To blow dust off the cutting line, a scroll saw pumps air with the tail of its own rocking arm. Design the flexible pump body. Below it is the arm's flat end, 12 mm thick with a 4.2 mm hole. It moves 4.4 mm up and down from mid-position and tilts 1.5 degrees, up to 1,600 times a minute, and it must also pull the pump open again. Above, 28 mm over the arm at mid-stroke, is the flange of a fixed cover, with a spigot 20.7 mm across and 4.5 mm long pointing down and a 2.5 mm cable tie to secure the joint. The walls of the housing are 22 mm from the axis. Each stroke should move at least 3 cm³ of air into a 4 mm hose. Oil mist and sawdust are around. We need 20,000 a year.

An 8.7 mm stroke has to move 3 cm³, which takes a mean diameter of at least 21 mm. The folds run between 22 and 29 mm outside. At a mean of about 24 mm that gives roughly 4 cm³ and leaves 7 mm to the housing.

NBR stands the oil mist and the constant flexing. Three folds with 45° flanks share the movement, and the wall is 1.3 mm measured radially, so it bends easily. The piece is pressed between two slides and stripped off its core. The mouth must stretch by about a third to pass the widest fold, which rubber does.

The mouth is a plain neck, 19.8 mm inside, stretched over the 20.7 mm spigot under the tie. At the bottom a 4 mm stud with a 5.8 mm barbed head buttons through the arm's hole. That lets the arm pull the bellows open without a screw. A 1.5 mm floor closes the bottom.

The part in FreeCAD (millimetres):

```python
"""Bellows."""

import FreeCAD as App
import Part
from FreeCAD import Vector

LOWER_Z = 92
BELLOWS_Z = 130

BELLOWS_H, STUD_L = BELLOWS_Z - 2 - LOWER_Z - 8, 12.2  # its stud is buttoned through the lower arm, which pulls it open again


def bellows_side(inset):
    return [(r - inset, z) for r, z in ((14.5, 5), (11, 8.5), (14.5, 12), (11, 15.5), (14.5, 19), (11.2, 22.5), (11.2, BELLOWS_H))]


def make_bellows():
    profile = [(0, -STUD_L - 3), (1.6, -STUD_L - 3), (2.9, -STUD_L), (2, -STUD_L), (2, 0), (7, 0), *bellows_side(0), *bellows_side(1.3)[::-1], (6.5, 1.5), (0, 1.5)]
    points = [Vector(r, 0, z) for r, z in profile]
    face = Part.Face(Part.makePolygon(points + points[:1]))
    return face.revolve(Vector(0, 0, 0), Vector(0, 0, 1), 360)


result = make_bellows()
Part.show(result)
```
